- The part closes the outer side of a cable duct at a painting robot's shoulder. It is taken off to reach a cable clamp.
- Datum: shoulder axis, z = 0 on the duct's rim; the cap lies on the −z side.
- Rim outline: radius 156 mm about (0, 4) and radius 100 mm about (−500, 55), joined by tangents.
- Sixteen M6 threads, evenly spaced 8 mm inside the outline, the first ones half a step to either side of the line through both centres. The gasket between is 1 mm when squeezed.
- Inside, the clamp near (−250, 27) reaches z = −43.5, and a 30 mm loom runs from the duct's small end through it to the shoulder axis, down to z = −36.
- Both clamp and cap stand still relative to the duct. Between clamp and shoulder axis the loom twists as the arm swings.
- Air inside at up to 0.11 bar; overspray and thinner outside.
- Keep it shallow: it is the robot's widest point on that side.
- Yearly need: 300.

The clamp sets the depth. I put the inner floor at z = −47, which leaves 3.5 mm over the clamp, and with a 7 mm wall the outside ends at −54. The gap can be that small because neither clamp nor cap moves. The loom, which twists as the arm swings, has 11 mm to the floor.

The shape is a shallow dish about 760 mm long. Sand-cast A356 gives it in one piece, with a generous 34 mm radius round the outer edge that sheds paint and wipes clean. The sides lean well beyond normal draft, so the pattern draws easily.

Pressure pushes with about 0.18 m² × 11 kPa = 2 kN, or 125 N a screw. The 11 mm flange is there to stay flat on the gasket between screws. Milling is limited to the rim face and sixteen seats, which leave 9 mm under the heads.

The part in CadQuery (millimetres):

```python
"""Shoulder cap. The duct's rim, which is z = 0 in the brief, lies at z = -344 here."""

import math
import cadquery as cq

SHOULDER_OUT = 500
LAND_INSET = 8
GASKET = 1
DRAFT = math.tan(math.radians(1.2))
PORT = (-SHOULDER_OUT, 55)  # centre of the outline's small end, where the loom comes in
DUCT = [(0, 4, 156), (*PORT, 100)]
DUCT_RIM = -344
CAP_END = -398
BOLT_COUNT = 16
BOLT_GRIP = 10
BOLT_HOLE = 6.6
SPOT_FACE = 11


def outline(grow=0, z=0):
    """The closed wire round the duct's circles, set out by grow."""
    (ax, ay, ra), (bx, by, rb) = DUCT
    axis = math.atan2(by - ay, bx - ax)
    swing = math.acos((ra - rb) / math.hypot(bx - ax, by - ay))

    def on(circle, angle):
        x, y, r = circle
        return x + (r + grow) * math.cos(angle), y + (r + grow) * math.sin(angle)

    big, small = DUCT
    return (
        cq.Workplane("XY", origin=(0, 0, z))
        .moveTo(*on(big, axis + swing))
        .threePointArc(on(big, axis + math.pi), on(big, axis - swing))
        .lineTo(*on(small, axis - swing))
        .threePointArc(on(small, axis), on(small, axis + swing))
        .close()
        .val()
    )


def mound(root, tip, grow=0, edge=0, slope=DRAFT):
    """A drafted pad that has the outline at its tip and widens toward its root; edge rounds the tip."""
    pad = cq.Solid.makeLoft([outline(grow + slope * abs(tip - root), root), outline(grow, tip)], True)
    return cq.Workplane(obj=pad).faces("<Z").edges().fillet(edge)


def along_rim(count, inset):
    line = outline(-inset)
    first = line.Edges()[0].Length() / 2 / line.Length()
    return [line.positionAt((first + (k + 0.5) / count) % 1).toTuple() for k in range(count)]


flange = mound(DUCT_RIM - GASKET, DUCT_RIM - 12, grow=1, edge=3)
crown = mound(DUCT_RIM - 10, CAP_END, grow=-27, edge=34, slope=0.3)
cap_room = mound(DUCT_RIM + 10, CAP_END + 7, grow=-32, edge=27, slope=0.25)

# Clearance holes, with a spot face
heads = cq.Workplane("XY", origin=(0, 0, DUCT_RIM - BOLT_GRIP)).pushPoints(along_rim(BOLT_COUNT, LAND_INSET))
spot_faces = heads.circle(SPOT_FACE / 2).extrude(-6)
holes = (
    cq.Workplane("XY", origin=(0, 0, DUCT_RIM - BOLT_GRIP))
    .pushPoints(along_rim(BOLT_COUNT, LAND_INSET))
    .circle(BOLT_HOLE / 2)
    .extrude(BOLT_GRIP + 0.5)
)

result = flange.union(crown).cut(cap_room).cut(spot_faces).cut(holes)
```
